When the machine leans on its folding legs, their upper brackets push the two chassis side plates toward each other. This part keeps them apart. The side plates' inner faces are 476 mm apart. Measure back from the inside of the chassis front wall: switchgear on the floor begins at 166 mm, and sensor leads come up through the floor at 83 and 133 mm and must pass below. The part lies 55 mm above the floor. The traction motor passes over its middle, 73 mm above the floor. Worst case, both legs on one side carry 11 kN each and push inward with 160 kN together. It also carries the load limiter, on two M6 screws 68 mm apart, in line fore and aft, 93 mm back at their middle and 178 mm to the right of centre. 120 a year.

A flat plate between the side plates takes the push directly, in compression, and leaves the floor below free for the leads. It is 476 mm long across the chassis, 158 mm wide and 12 mm thick, laser-cut from S355. That width fills the space from the front wall to 8 mm short of the switchgear. The plate's top stays 6 mm below the traction motor, so it can carry no rib there.

The stress is 160 kN over 158 × 12 mm, or 84 MPa. Buckling matters more than strength: with hinged ends and no other support, a 12 mm strip of this length would buckle at about 110 MPa. Welding it to the side plates and along the front wall adds to that.

The limiter's two M6 threads are cut in the plate, so its screws go in from above.

The model, in CadQuery:

```python
"""Outrigger tie. x points forward, and the inside of the front wall lies at x = 1603; y points left from the chassis's centre; the underside lies on z = 0."""

import cadquery as cq

HALF, SIDE_T = 250, 12
TUB_T = 12
TUB_X = 1615
TUB_HALF = HALF - SIDE_T
RIGGER_PLATE_T = 12
RIGGER_TIE_X = 1445
SWITCHGEAR_FEET = [(-34, 0), (34, 0)]
LIMITER = (1510, -178)


def moved(points, by): return [(x + by[0], y + by[1]) for x, y in points]


result = (
    cq.Workplane("XY")
    .moveTo((RIGGER_TIE_X + TUB_X - TUB_T) / 2, 0)
    .rect(TUB_X - TUB_T - RIGGER_TIE_X, 2 * TUB_HALF)
    .pushPoints(moved(SWITCHGEAR_FEET, LIMITER))
    .circle(6 / 2)
    .extrude(RIGGER_PLATE_T)
)
```
